The front of a vehicle's deck has a rail, and behind it a higher hoop that carries antennas. Two members brace the hoop against the rail.

- Rail and hoop are round steel tubes, 34.9 mm outside, and both run across the vehicle. From the rail's axis, the hoop's axis lies 160 mm up and 185 mm back.
- The joints are welded.
- A branch may push the hoop backward with 1 kN right at one of these members.
- Two 6 mm antenna leads will be tied along the underside. They may not bend tighter than 18 mm, nor cross a sharp corner.
- Outdoor use, coated together with the frame.
- 40 a year. The shop has a laser, a press brake and a tube bender with one die, 100 mm in centreline radius.

A straight diagonal would be stiffer, but it would leave the leads a kink at each end. I run the tube level from the hoop and then down to the rail, with one 90° bend on the 100 mm die. Leads along the inside of the bend then lie on a radius of more than 70 mm.

The load bends it most at the rail: 1,000 N × 160 mm = 160 N m. A 34.9 × 1.6 mm tube has a section modulus of 1,335 mm³, so that is 120 MPa, half the yield of S235. It is also the frame's own size, which makes even welds.

Both ends are coped to the round tubes they meet, with 0.1 mm of fit-up gap. Only at the two tips of each cope, which end 8.5 mm short of the axis, does the gap widen, to 2 mm at the tube's outside. The seam fills that, so the welder needs no filler pieces.

The model, in OpenSCAD:

```openscad
// Bow. x points forward, y up and z across the vehicle; the rail's axis passes through x 980, y 955, and the hoop's through x 795, y 1115.

$fn = 96;

TUBE_D = 34.925;
TUBE_WALL = 1.6;
TUBE_BEND = 100;
TUBE_R = TUBE_D / 2;
SEAM = 0.1;  // fit-up gap of a welded seam
EAR = 8.5;  // a coped tube ends this far short of the axis that it meets
RAIL_Z = 955;
HOOP_Z = 1115;
FRONT_X = 980;
HOOP_X = 795;
eps = 0.01;

module tube_section() {
    difference() {
        circle(TUBE_R);
        circle(TUBE_R - TUBE_WALL);
    }
}

module tube(length) {
    linear_extrude(length) tube_section();
}

module bend() {
    rotate_extrude(angle = 90, $fn = 180)
        translate([TUBE_BEND, 0]) tube_section();
}

module cope() {
    cylinder(r = TUBE_R + SEAM, h = 2 * TUBE_D, center = true);
}

difference() {
    union() {
        translate([HOOP_X + EAR, HOOP_Z, 0])
            rotate([0, 90, 0])
                tube(FRONT_X - TUBE_BEND - HOOP_X - EAR + eps);
        translate([FRONT_X - TUBE_BEND, HOOP_Z - TUBE_BEND, 0])
            bend();
        translate([FRONT_X, RAIL_Z + EAR, 0])
            rotate([-90, 0, 0])
                tube(HOOP_Z - TUBE_BEND - RAIL_Z - EAR + eps);
    }
    translate([HOOP_X, HOOP_Z, 0]) cope();
    translate([FRONT_X, RAIL_Z, 0]) cope();
}
```
